Two servo motors sit inside a robot's cast forearm. A fitter reaches their plugs through an opening in its side, and this part closes that opening.

Measured from the middle of the opening:

- The opening is 106 mm long and 58 mm wide, in a flat machined pad.
- Six M4 threads lie at 0 and ±59 mm along and ±35 mm across.
- A closed-cell foam gasket, 2 mm thick, lies on the pad and should be squeezed to about 1.4 mm.
- It carries no load beyond the gasket's pressure and an occasional knock.
- Metal dust and splashes outside; the motor bay must stay clean.
- It is taken off only for service. 1,500 a year.

A flat lid is enough, because the pad is flat and the gasket does the sealing. I laser-cut it from 2 mm DC01 sheet, tumble the edges so that they do not cut the fitter, and paint it.

The outline is 132 x 84 mm. That puts 7 mm of sheet outside each screw's centre and laps the opening by 13 mm on every side, so the foam has a broad band to seal on. The corners have an 8 mm radius.

The screws are 59 mm apart along the lid and 70 mm across it. Soft foam asks little pressure, and 2 mm steel spans these distances without a folded rim. The holes are 4.5 mm, plain clearance for M4, as nothing here needs locating.

The model, in OpenSCAD:

```openscad
// Forearm hatch.

$fn = 96;

HATCH = [132, 84, 2];
HATCH_R = 8;
HATCH_HOLES = [for (x = [-59, 0, 59], y = [-35, 35]) [x, y]];
CLEAR_4 = 4.5;  // ISO 273
eps = 0.01;

module rounded_plate(size, r) {
    linear_extrude(size[2])
        offset(r)
            square([size[0] - 2 * r, size[1] - 2 * r], center = true);
}

module holes(d, depth, places) {
    for (p = places)
        translate([p[0], p[1], -eps])
            cylinder(d = d, h = depth + 2 * eps);
}

difference() {
    rounded_plate(HATCH, HATCH_R);
    holes(CLEAR_4, HATCH[2], HATCH_HOLES);
}
```
